In a robot's ball hopper a chain sprocket stands up through a slot in the 4 mm sloping floor, and foam balls of 150 mm and 0.23 kg land on the spot. This part must keep them off the chain, and no ball may come to rest on it.

The sprocket's axis runs across the slope, 16.9 mm below the floor's top face. The chain turns round it at up to 37.9 mm radius and is 12 mm wide over its pins. The slot is 40 mm wide, ends 42 mm behind the axis and is open at the front, where the floor stops 30 mm ahead of the axis. The shaft's bearing plate stands in the slot too, 12.6 to 17.6 mm to one side of the chain's middle, and reaches 23 mm from the axis. When the robot's intake folds up, its 101 mm roller swings over this spot, and passes about 50 mm from the sprocket's axis. As many as twenty balls, 45 N, may lie on the floor. One is needed a year, for dry indoor use.

A flat-topped box could hold a ball, so the cover is a ridge: its section narrows from 44 mm wide to a blunt crest and is swept round the sprocket's axis. Balls roll off to either side. The crest lies at 44 mm radius, 27 mm above the floor, and about 6 mm clear of the intake's roller as that swings over. It can't be made much higher.

Inside, the hollow follows the same shape up to 42 mm radius. That leaves more than 2 mm over the chain and about 5 mm beside its pins. At floor level the hollow is 40 mm wide, like the slot, which leaves 2.4 mm beside the bearing plate. It keeps that width only to 17 mm behind the axis. Behind the ears the cover narrows to its end at 41 mm, and the slot's two rear corners stay open, up to 11 mm wide. A ball sinks less than 1 mm into them and can't touch the chain, but a fingertip might: the robot must be switched off before anyone reaches into the hopper.

The floor ends just ahead of the axis, so both fixing ears sit 20 mm behind it, at ±27 mm, where there is sheet on each side of the slot. They are only 2 mm thick.

A single piece of this shape suits filament printing. It is PETG, printed solid because the shell is thin and takes the balls' knocks.

CAD program (FreeCAD, mm):

```python
"""Chain cover. Stands on z = 0, over the sprocket's axis."""

import FreeCAD as App
import Part
from FreeCAD import Vector

M4_CLEAR = 4.5
FLANGE_T = 1.6
PULLEY_L = 22
RAIL_W = 25.4
CROSS_RAILS = (-104, 25)
LOWER_PIVOT = (-302, 218)
PLATE_T = 5
DEPLOY_Y = CROSS_RAILS[0] - RAIL_W / 2
FLOOR_T = 4
FLOOR_FOOT = (-110, 204)
FLOOR_SLOPES = (8, 5)
CHAIN_GABLE, CHAIN_ROOM = [(26, 22), (42, 9), (44, 0)], [(24, 20), (40, 8), (42, 0)]  # radius and half width of the chain's cover, from which a ball rolls off
CHAIN_EAR = (20, 27)
CHAIN_EAR_T = 2
DEPLOY_BEARING = DEPLOY_Y - PLATE_T - FLANGE_T

FLOOR_PLACE = App.Placement(Vector(FLOOR_FOOT[0], 0, FLOOR_FOOT[1]), App.Rotation(Vector(0, 1, 0), FLOOR_SLOPES[0]))
CHAIN_AT = FLOOR_PLACE.inverse().multVec(Vector(LOWER_PIVOT[0], DEPLOY_BEARING - PULLEY_L / 2, LOWER_PIVOT[1]))  # the cross shaft's sprocket, from the floor's underside

origin = Vector(0, 0, CHAIN_AT.z - FLOOR_T)


def ears(width):
    """The slot-shaped plate whose two ends are the cover's ears."""
    x, y = CHAIN_EAR
    r = width / 2
    edges = [
        Part.LineSegment(Vector(x + r, -y, 0), Vector(x + r, y, 0)).toShape(),
        Part.Arc(Vector(x + r, y, 0), Vector(x, y + r, 0), Vector(x - r, y, 0)).toShape(),
        Part.LineSegment(Vector(x - r, y, 0), Vector(x - r, -y, 0)).toShape(),
        Part.Arc(Vector(x - r, -y, 0), Vector(x, -y - r, 0), Vector(x + r, -y, 0)).toShape(),
    ]
    plate = Part.Face(Part.Wire(edges)).extrude(Vector(0, 0, CHAIN_EAR_T))
    for side in (1, -1):
        plate = plate.cut(Part.makeCylinder(M4_CLEAR / 2, CHAIN_EAR_T + 2, Vector(x, side * y, -1)))
    return plate


def revolved(gable):
    """The solid of a gable's radii and half widths, turned about the sprocket's axis."""
    half = [(0, gable[0][1])] + gable
    outline = half + [(r, -y) for r, y in half[-2::-1]]
    points = [origin + Vector(0, y, -r) for r, y in outline]
    face = Part.Face(Part.makePolygon(points + points[:1]))
    return face.revolve(origin, Vector(0, 1, 0), 360)


cover = ears(12).fuse(revolved(CHAIN_GABLE)).cut(revolved(CHAIN_ROOM))
cover = cover.common(Part.makeBox(200, 200, 100, Vector(-100, -100, 0)))

result = cover.removeSplitter()
Part.show(result)
```
